- Keeps wet grass and stray wire off the live joints under a quadcopter's power board, which carries up to 16.8 V.
- It lies on the body's floor plate, which has open slots. The board is 2.5 mm above.
- Datum: craft centre, +y to the tail, mm.
- Spacers, 4 in diameter, stand between plate and board at (±12, ±22). They are in place before the board but after this part, and must seat on the bare plate.
- To be covered: battery joints at (−5.5, −35.5) and (0.5, −35.5); a camera connector, 3.2 wide in y, at (0, −43.5); wire pads round (±11.3, ±37.1).
- Posts and wall tabs leave 33 of free width.
- 5,000 a year.

Polyester film, 0.2 mm thick, insulates far beyond 16.8 V, ignores water and takes under a tenth of the 2.5 mm gap. With an adhesive back it needs no fixing, and a steel-rule die cuts it in one stroke.

It is 31 mm wide, 1 mm inside the free width on each side, and 92 mm long. The ends at y ±46 reach past the camera connector, whose edge is at −45.1.

The spacers must stand on the plate itself, or the clamped film would creep and loosen the screws. Four notches, open to the sides, go round them with 0.5 mm to spare. Being open, they leave no small slugs for the die to eject. Their corners have a 1.5 mm radius, which a bent steel rule can follow.

The model, in FreeCAD:

```python
"""Insulating film. Between the power board's solder side and the bottom plate with its vents, notched round the spacers"""

import FreeCAD as App
import Part
from FreeCAD import Vector

STACK = [(x, y) for x in (-12, 12) for y in (-22, 22)]
FILM_T, FILM_HALF, FILM_ENDS, FILM_NOTCH = 0.2, 15.5, (-46, 46), (9.5, 5, 1.5)  # the notches: x of their floor, width, corner

floor, width, r = FILM_NOTCH
film = Part.makeBox(2 * FILM_HALF, FILM_ENDS[1] - FILM_ENDS[0], FILM_T, Vector(-FILM_HALF, FILM_ENDS[0], 0))
notches = [
    Part.makeBox(FILM_HALF - floor, width, FILM_T, Vector(floor if x > 0 else -FILM_HALF, y - width / 2, 0))
    for x, y in STACK
]
film = film.cut(notches)

upright = [e for e in film.Edges if abs(e.CenterOfMass.z - FILM_T / 2) < 0.01]
film = film.makeFillet(r, upright)

result = film
Part.show(result)
```
